- Tells a robot's controls that its lifting deck has reached an end position. One is needed for the top and one for the bottom.
- It sits on a 25 mm shaft that turns half a turn per stroke. The deck hangs on cranks of 30 mm throw, at dead centre in both end positions.
- An inductive switch, M12, looks straight at the shaft. Its face is 42 from the shaft's axis and needs a target about 2 mm away.
- The signal must come only within 3 mm of the deck's end position.
- The angle is set during assembly, by hand.
- The two switches stand 30 apart along the shaft.
- Under one of the two cams the shaft has an open keyway, 8 wide, a quarter turn from where the lobe must point.
- A fixed plate lies 51 above the axis.
- No load but its own; some oil mist from a chain.
- 240 a year.

An inductive switch wants steel, so the cam is cut from 10 mm S235 and zinc plated. Its single lobe reaches 40 mm from the axis and passes the switch at 2 mm. The rest is a disc of 21 mm radius, far out of the switch's reach.

The lobe is 16 mm wide, a little more than the switch's 12 mm face. Lobe and face can overlap only within (8 + 6) / 40 rad, or 20°, of dead centre. In that angle the deck moves 30 × (1 − cos 20°) = 1.8 mm, inside the 3 mm allowed.

A keyway would fix the angle, so the 25.2 mm bore is plain and an M6 set screw opposite the lobe holds the cam at any angle where it meets the round of the shaft. The open keyway lies a quarter turn from the screw, so setting the cam by a few degrees doesn't bring them together. The 8.4 mm wall there gives the screw enough thread. Ten millimetres of thickness leave 20 between neighbouring cams.

The model, in CadQuery:

```python
"""Switch cam."""

import cadquery as cq

SHAFT_D = 25
CRANK_R = 21
CAM_T = 10
CAM_R = 40

arm = (
    cq.Workplane("XY")
    .box(CAM_R, 16, CAM_T)
    .edges("|Z")
    .fillet(4)
    .translate((CAM_R / 2, 0, 0))
)

cam = (
    cq.Workplane("XY")
    .cylinder(CAM_T, CRANK_R)
    .union(arm)
    .faces(">Z")
    .workplane(origin=(0, 0, 0))
    .hole(SHAFT_D + 0.2)
)

screw_hole = cq.Workplane("YZ", origin=(-CRANK_R - 12, 0, 0)).circle(6 / 2).extrude(2 * 12)

result = cam.cut(screw_hole)
```
